The barrel is the middle of an electric press's column. A ram carriage slides inside it. Heights are from its lower face, x and y from its axis.
- End blocks, 146 mm square, stand 517 mm apart. Each has a 122 mm spigot, 4 mm high, an O-ring of 126 mm bore in its face, and a 6 mm dowel at (42, 62) reaching in up to 8 mm.
- Four M12 screws per end at (±58, ±58) reach in up to 29 mm, with 40 kN of preload each. Pressing pulls the ends apart with 70 kN.
- The carriage needs a smooth 110 mm bore and enters from above.
- Two keys, 16 x 8 x 500 mm, lie along ±y with inner faces 49 mm from the axis and M6 threads at 38, 148, 258, 368 and 478 mm. Each takes 690 N sideways.
- 3 mm strips, 18 mm wide outside and 21 mm at the foot, hide the key screws.
- An M6 grease nipple at 344 mm on −x feeds the bore.
- 300 a year.

Most of this shape is constant along its length, so I use an extruded 6063-T6 profile, 143 mm square, with the dovetail slots for the strips already in it. The bore is extruded at 107.4 mm, then bored and honed to 110 mm and anodised.

Between the end recesses, and apart from the holes, the wall is at least 11.5 mm thick. At the end faces, less spigot recess and screw holes, about 7,800 mm² remain, so 70 kN gives 9 MPa. The M12 threads are 32 mm deep because aluminium needs a long engagement.

Both key seats are broached in one pass, 57 mm from the axis, which keeps them in line. The key screws enter from outside; their heads sit below the slot floors. Each spigot recess is 5 mm deep, so the blocks seat on their faces and not on the spigots. Behind it a 5 mm long cone narrows from 112.6 mm to the bore and leads the carriage in.

The part in CadQuery (millimetres):

```python
"""Barrel."""

import cadquery as cq


def corners(x, y):
    return [(x, y), (-x, y), (-x, -y), (x, -y)]


metric = {3: (0.5, 3.4, 6.5, 5.5, 2.5), 4: (0.7, 4.5, 8, 7, 3), 5: (0.8, 5.5, 10, 8.5, 4), 6: (1, 6.6, 11, 10, 5),
          8: (1.25, 9, 15, 13, 6), 10: (1.5, 11, 18, 16, 8), 12: (1.75, 13.5, 20, 18, 10)}
lead_in = 0.6
pilot_room = 5
dowel_d = 6
dowel_hole = 9
barrel_w = 143
column_r = 10
barrel_l = 517
tie_bolts = corners(58, 58)  # M12
tie_thread = 32
column_dowel = (42, 62)
barrel_bore = 110
barrel_pilot_d = 122
bore_lead, bore_lead_l = 1.3, 5  # a cone at each end of the bore leads the carrier in
strip_w = 18
strip_foot = 21
strip_t = 3
nipple_z, nipple_thread = 344, 8
key_w = 16
key_z = 8
key_seat = 57
key_screws = [30 + 110 * k for k in range(5)]  # M6, under the slot covers
key_screw_seat = 62


def tap_drill(size):
    return round(size - metric[size][0] + 0.01, 1)


def drill_depth(size, depth):
    return depth + 3 * metric[size][0]


face = barrel_w / 2

# The extruded profile.
strip = (
    cq.Workplane("XY")
    .polyline([(strip_w / 2, face), (-strip_w / 2, face), (-strip_foot / 2, face - strip_t), (strip_foot / 2, face - strip_t)])
    .close()
    .extrude(barrel_l)
)
part = (
    cq.Workplane("XY")
    .rect(barrel_w, barrel_w)
    .extrude(barrel_l)
    .edges("|Z")
    .fillet(column_r)
    .cut(strip)
    .cut(strip.mirror("XZ"))
)

barrel_mouth = [(barrel_pilot_d / 2 + lead_in, 0), (barrel_pilot_d / 2, lead_in), (barrel_pilot_d / 2, pilot_room), (barrel_bore / 2 + bore_lead, pilot_room),
                (barrel_bore / 2, pilot_room + bore_lead_l)]
barrel_inside = barrel_mouth + [(r, barrel_l - z) for r, z in reversed(barrel_mouth)]

bore = (
    cq.Workplane("XZ")
    .polyline([(0, 0), *barrel_inside, (0, barrel_l)])
    .close()
    .revolve(360, (0, 0, 0), (0, 1, 0))
)
keyway = cq.Workplane("XY").rect(key_w, 2 * key_seat).extrude(barrel_l)
part = part.cut(bore).cut(keyway)

for z, inward in ((0, 1), (barrel_l, -1)):
    part = (
        part.copyWorkplane(cq.Workplane("XY", origin=(0, 0, z)))
        .pushPoints(tie_bolts).circle(12 / 2).cutBlind(inward * tie_thread)
        .pushPoints(tie_bolts).circle(tap_drill(12) / 2).cutBlind(inward * drill_depth(12, tie_thread))
        .pushPoints([column_dowel]).circle(dowel_d / 2).cutBlind(inward * dowel_hole)
    )

key_places = [(0, z) for z in key_screws]
for side in (-1, 1):
    part = (
        part.copyWorkplane(cq.Workplane("XZ", origin=(0, side * face, key_z)))
        .pushPoints(key_places).circle(metric[6][1] / 2).cutBlind(side * (face - key_seat))
        .pushPoints(key_places).circle(metric[6][2] / 2).cutBlind(side * (face - key_screw_seat))
    )

part = (
    part.copyWorkplane(cq.Workplane("YZ", origin=(-face, 0, nipple_z)))
    .pushPoints([(0, 0)]).circle(6 / 2).cutBlind(nipple_thread)
    .pushPoints([(0, 0)]).circle(tap_drill(6) / 2).cutBlind(face)
)

result = part
```
